Join a swimming robot's paddle to the servo that sweeps it. Datum: the servo's axis, upright, and the top face of its horn.

The horn is Ø20 with four M3 threads on Ø14. Its centre screw has a head Ø5.7 and 1.65 mm high, standing on that face. The top of the servo's case lies 7 mm below the face.

The paddle stands upright in the plane of the axis. Its root tab is 7 mm thick and 23 mm high, with its lower edge 5 mm above the horn. It begins 13 mm behind the axis and runs forward over it. Three M3 holes lie, measured forward and up, at (−0.5, 23), (−8.5, 23) and (−0.5, 13). From 24 mm ahead of the axis the blade also reaches down past the horn, and a 14 mm radius fills the corner between it and the tab's lower edge.

The paddle's tip is 124 mm from the axis and may take a 30 N knock from the side. Paddles must be changeable with hand tools. It runs in fresh water. Quantity: 20 a year.

A post on the horn, slotted for the paddle, puts the blade in the plane of the axis. The slot is 7.3 mm wide between two cheeks of 2.45 mm, and three through screws clamp the tab. Hexagon pockets 1 mm deep hold the nuts, so one key is enough to change a paddle.

The foot is fixed by two screws, 7 mm ahead of the axis and 7 mm behind it, in line with the slot. The rear one's head passes between the cheeks, the front one's stands ahead of them, and the paddle covers both afterwards. They also centre the bracket, with 0.1 mm of play all round in their Ø3.2 holes. A Ø6.2 recess clears the head of the horn's own screw by 0.25 mm all round.

The knock makes 30 × 0.124 = 3.7 N·m, or 266 N on each foot screw. On 3 mm of PA12 under each head that is about 30 MPa of bearing pressure. The thin cheeks are the weak spot, and a knock test has to prove them.

It is powder-printed on its back, with every recess open for blowing out.

The part in FreeCAD (millimetres):

```python
"""Root bracket. The servo's axis is the z axis, and the horn's top face lies at z = 30. Stands on the stroke servo's horn, its toe over the horn's rim. The paddle is bolted between the post's cheeks; hexagon pockets keep the nuts from turning."""

import math
import FreeCAD as App
import Part
from FreeCAD import Vector

M3 = 3
M3_CLOSE = 3.2
M4 = 4
NUT = {M3: (5.5, 2.4, 4), M4: (7, 3.2, 5)}  # ISO 10511: flats, hexagon high, whole height
HEAD_ROOM = 6.2
SERVO_UP = 10
SERVO_COLLAR_H = 1.6
SPLINE_H = 3.8
HORN_D = 20
HORN_WEB = 1.6
HORN_PCD = 14
SPLINE_TOP = SERVO_UP + SERVO_COLLAR_H + SPLINE_H
HORN_FACE = SPLINE_TOP + HORN_WEB
STROKE_SEAT = 13
PADDLE_T = 7
PADDLE_TIP = 124
PADDLE_ROOT = -13
PADDLE_STEP = 35
PADDLE_HOLES = ((-0.5, 53), (-8.5, 53), (-0.5, 43))
FOOT_Z, FOOT_GRIP = STROKE_SEAT + HORN_FACE, 3
POST_X, POST_W, POST_TOP, POST_PLAY, NUT_POCKET = (-15.5, 4), 12.2, 61, 0.3, 1
TOE_X, TOE_DROP, TOE_R = 19, 4.5, 2.5
FOOT_SCREWS = (0, 180)  # on the horn's hole circle, under the paddle


def polar(radius, angle):
    return radius * math.cos(math.radians(angle)), radius * math.sin(math.radians(angle))


def side(y):
    """The upright plane at y, with x and z as its axes; it looks toward -y."""
    return App.Placement(Vector(0, y, 0), App.Rotation(Vector(1, 0, 0), 90))


def prism(points, depth):
    """The polygon on the post's +y side, extruded toward -y."""
    corners = [side(POST_W / 2).multVec(Vector(x, z, 0)) for x, z in points]
    return Part.Face(Part.makePolygon(corners + corners[:1])).extrude(Vector(0, -depth, 0))


floor, rim = PADDLE_STEP - POST_PLAY, HORN_D / 2 + 0.5
bracket = prism([(POST_X[0], FOOT_Z), (rim, FOOT_Z), (rim + TOE_DROP, FOOT_Z - TOE_DROP), (TOE_X, FOOT_Z - TOE_DROP), (TOE_X, FOOT_Z + 0.5),
                 (rim + 2, floor), (POST_X[1], floor), (POST_X[1], POST_TOP), (POST_X[0], POST_TOP)], POST_W)
bracket = bracket.makeFillet(TOE_R, [e for e in bracket.Edges if e.BoundBox.YLength > POST_W - 0.01
                                     and (e.CenterOfMass.x > rim + 1 or e.CenterOfMass.z > POST_TOP - 1)])

bracket = bracket.cut(Part.makeBox(PADDLE_TIP, PADDLE_T + POST_PLAY, POST_TOP,
                                   Vector(PADDLE_ROOT - POST_PLAY, -(PADDLE_T + POST_PLAY) / 2, floor)))

nut_r = (NUT[M3][0] + POST_PLAY) / 2 / math.cos(math.radians(30))
for x, z in PADDLE_HOLES:
    bracket = bracket.cut(Part.makeCylinder(M3_CLOSE / 2, POST_W, Vector(x, POST_W / 2, z), Vector(0, -1, 0)))
    hexagon = [polar(nut_r, a) for a in range(0, 360, 60)]
    bracket = bracket.cut(prism([(x + dx, z + dz) for dx, dz in hexagon], NUT_POCKET))

bracket = bracket.cut(Part.makeCylinder(HEAD_ROOM / 2, 2, Vector(0, 0, FOOT_Z)))  # room for the horn screw's head
for a in FOOT_SCREWS:
    x, y = polar(HORN_PCD / 2, a)
    bracket = bracket.cut(Part.makeCylinder(M3_CLOSE / 2, floor - FOOT_Z, Vector(x, y, FOOT_Z)))
    bracket = bracket.cut(Part.makeCylinder(HEAD_ROOM / 2, floor - FOOT_Z - FOOT_GRIP, Vector(x, y, FOOT_Z + FOOT_GRIP)))

result = bracket.removeSplitter()
Part.show(result)
```
